A spray bar with two nozzles hangs under each front motor of the drone. I need the bracket between motor housing and bar, 4,000 a year.

Datum: the housing's lower face, on the motor's axis, measuring downward. That face consists of cooling fins, about 68 mm across, and of a 7.5 mm boss round each screw. The bosses stand 0.3 mm proud of the fins, carry the bracket and set the datum. Four M3 screws at (±21, ±21) pass the bracket and continue up through the housing. The bar's post is 20 x 16 mm, with its end 17 mm down and a rough moulding scar on it. Its narrow sides have 1 degree of draft from their middle, so its 20 mm shrink to 19.7 mm at the wide faces. Over its top 30 mm its edges are rounded to 1.2 mm. A 2.9 mm thread-forming screw enters the post from the side, 43 mm down, across its 16 mm. The bar's legs begin to spread at 61 mm.

Bar and nozzles weigh about 0.2 kg and reach 288 mm below the face. A 2.5 g landing gives only 5 N, but people will knock against the nozzles. The bracket gets warm from the fins and wet with spray.

Knocks at the end of a 288 mm lever make this a bending job, so I want a deep socket and a broad foot. PA6-GF30 can be moulded in one piece. Warm and wet it has only about half of its dry stiffness, so the depth of the section must make up for that. A 100 N push on a nozzle puts 28 Nm on the socket's root, 27 x 23 mm outside and 20 x 16 mm inside: 16 MPa, where the warm, wet material bears more than 50 MPa. At the drain hole, 10.7 mm down, it is 15 MPa, which can triple at the hole's edge to 45 MPa; the ribs outside, left out of this sum, relieve it.

The flange is 52 x 52 mm and 5 mm thick, and carries the four M3 holes. From it a socket runs down to 56 mm, with walls of 3.3 mm at its floor and 2.5 mm at its mouth, and takes in some 39 mm of the post. It narrows inward by 0.6 degrees a side, to 20.1 x 16.1 mm at its floor, so the post goes in easily and sits closely at the end. Plain walls don't hold the post at the mouth, though: they leave 0.48 mm free on each side there, and 0.07 mm at the post's end, so the nozzles can swing almost 4 mm each way. Each wall therefore has two lengthwise ribs, 3 mm wide at the floor and 2.2 mm at the mouth, which clear the post by 0.03 mm at its end and 0.2 mm at the mouth. That cuts the swing to 1.6 mm. A closer fit at the mouth would cost the crests their 0.25 degrees of draft, which they need to leave a polished core. The ribs are grooves in that core, and can be deepened to suit the first posts.

The floor lies at 15.5 mm. That leaves 1.5 mm above the post for the scar. A pocket from the flange's side leaves the floor 3 mm thick instead of a solid block. This pocket is a cup that opens upward, and without an outlet it keeps almost 4 ml of spray. A 4 mm drain hole through the socket's wall, beside an outer rib and centred 10.7 mm down, empties it: the hole dips 0.2 mm below the pocket's floor.

Ribs on all four sides brace the socket against the flange. The holes for the side screw and the drain are drilled afterwards, from the same side, which saves a slide in the mould.

The part in FreeCAD (millimetres):

```python
"""Post mount. Its flange lies on z = 0, under the fins of the motor housing, and its socket points along +z, which is downward in use.
POST_TOP and POST_SCREW_Z are heights, counted from a plane in the housing that lies FIN_DEPTH above the flange."""

import math
import FreeCAD as App
import Part
from FreeCAD import Vector

DEEP_DRAFT = 0.6
CLEAR = {2.9: 3.2, 3: 3.4, 4: 4.5}
FIN_DEPTH = 15
POD_SCREWS = [(x, y) for x in (-21, 21) for y in (-21, 21)]
WALL = 3
MOUNT_FLANGE, MOUNT_DEPTH, POST_TOP, POST_SCREW_Z = 5, 56, -32, -58
POST_ROOM = 1.5
BAR_WALL = 2.5


def slope(degrees):
    return math.tan(math.radians(degrees))


def closed(faces):
    """The solid inside a closed set of faces."""
    solid = Part.Solid(Part.Shell(faces))
    if solid.Volume < 0:
        solid.reverse()
    return solid


def polygon(points):
    return Part.Face(Part.makePolygon(points + points[:1]))


def between(x0, x1, y0, y1, z):
    return [Vector(x0, y0, z), Vector(x1, y0, z), Vector(x1, y1, z), Vector(x0, y1, z)]


def frustum(low, high):
    """Feature: a body with flat sides between two rectangles."""
    low, high = sorted((low, high), key=lambda corners: corners[0].z)
    a, b = low[0], low[2]
    c, d = high[0], high[2]
    # a wedge narrows along y, so it is drawn lying down and then stood up
    wedge = Part.makeWedge(a.x, a.z, -b.y, -d.y, c.x, b.x, c.z, -a.y, -c.y, d.x)
    return wedge.rotated(Vector(0, 0, 0), Vector(1, 0, 0), 90)


def pad(x0, x1, y0, y1, z, height, draft):
    """Feature: a rectangle, extruded from z, that narrows by the draft."""
    inset = abs(height) * slope(draft)
    return frustum(between(x0, x1, y0, y1, z), between(x0 + inset, x1 - inset, y0 + inset, y1 - inset, z + height))


def round_pad(x, y, z, height, draft, radius):
    """Feature: a centred rectangle of half sizes x and y with round corners, extruded upward from z, that narrows by the draft."""
    centres = between(radius - x, x - radius, radius - y, y - radius, 0)
    rings = []
    for at, r in ((z, radius), (z + height, radius - height * slope(draft))):
        ring = []  # start, middle and end of each corner's arc
        for i, centre in enumerate(centres):
            for degrees in (180, 225, 270):
                angle = math.radians(degrees + 90 * i)
                ring.append(centre + Vector(r * math.cos(angle), r * math.sin(angle), at))
        rings.append(ring)

    faces = []
    for ring in rings:
        edges = []
        for i in range(0, 12, 3):
            edges.append(Part.LineSegment(ring[i - 1], ring[i]).toShape())
            edges.append(Part.Arc(ring[i], ring[i + 1], ring[i + 2]).toShape())
        faces.append(Part.Face(Part.Wire(edges)))
    low, high = rings
    for i, centre in enumerate(centres):
        a = 3 * i
        faces.append(polygon([low[a - 1], low[a], high[a], high[a - 1]]))
        faces += Part.makeLine(low[a], high[a]).revolve(centre, Vector(0, 0, 1), 90).Faces
    return closed(faces)


def pegs(places, way, d, length):
    """Feature: round bosses or holes that run from each place along way."""
    return [Part.makeCylinder(d / 2, length, Vector(*at), Vector(*way)) for at in places]


def rounded(room, radius):
    """A room with its corners rounded: all that a ball of this radius reaches in it."""
    return room.makeFillet(radius, room.Edges)


drilled = True

floor, corner = -POST_TOP - FIN_DEPTH - POST_ROOM, BAR_WALL / 2

mount = round_pad(26, 26, 0, MOUNT_FLANGE, 2, 5)
mount = mount.fuse(round_pad(13.5, 11.5, MOUNT_FLANGE, MOUNT_DEPTH - MOUNT_FLANGE, DEEP_DRAFT, 3))

# the foot of the socket, on the flange
foot = [e for e in mount.Edges
        if abs(e.CenterOfMass.z - MOUNT_FLANGE) < 0.001
        and abs(e.CenterOfMass.x) < 14 and abs(e.CenterOfMass.y) < 12]
mount = mount.makeFillet(corner, foot)

for x, y in ((24, 1.3), (1.3, 24)):
    u, v = min(x - 0.3, 11), min(y - 0.3, 9.5)
    mount = mount.fuse(frustum(between(-x, x, -y, y, MOUNT_FLANGE), between(-u, u, -v, v, 20)))

socket = pad(-10.5, 10.5, -8.5, 8.5, MOUNT_DEPTH + 2, floor - MOUNT_DEPTH - 2, DEEP_DRAFT)
core = pad(-10, 10, -8, 8, -2, floor + 2 - WALL, 2)
for room in (socket, core):
    mount = mount.cut(rounded(room, corner))

# two ribs on each wall of the socket hold the post; the last cut shapes their crests, with 0.25 degrees of draft
crests = pad(-10.14, 10.14, -8.2, 8.2, MOUNT_DEPTH, floor - 2 - MOUNT_DEPTH, 0.25)
for side in (-1, 1):
    for rib in (
        pad(side * 7 - 1.5, side * 7 + 1.5, -9.5, 9.5, floor - 1, MOUNT_DEPTH - floor, DEEP_DRAFT),
        pad(-11.5, 11.5, side * 5 - 1.5, side * 5 + 1.5, floor - 1, MOUNT_DEPTH - floor, DEEP_DRAFT),
    ):
        mount = mount.fuse(rib.cut(crests).Solids)

holes = pegs([(x, y, 0) for x, y in POD_SCREWS], (0, 0, 1), CLEAR[3], MOUNT_FLANGE)
if drilled:
    holes += pegs([(0, 0, -POST_SCREW_Z - FIN_DEPTH)], (0, -1, 0), CLEAR[2.9], 15)
    holes += pegs([(5, -5, 10.7)], (0, -1, 0), 4, 10)  # drains the pocket, and dips just below its floor
mount = mount.cut(holes)

result = mount
Part.show(result)
```
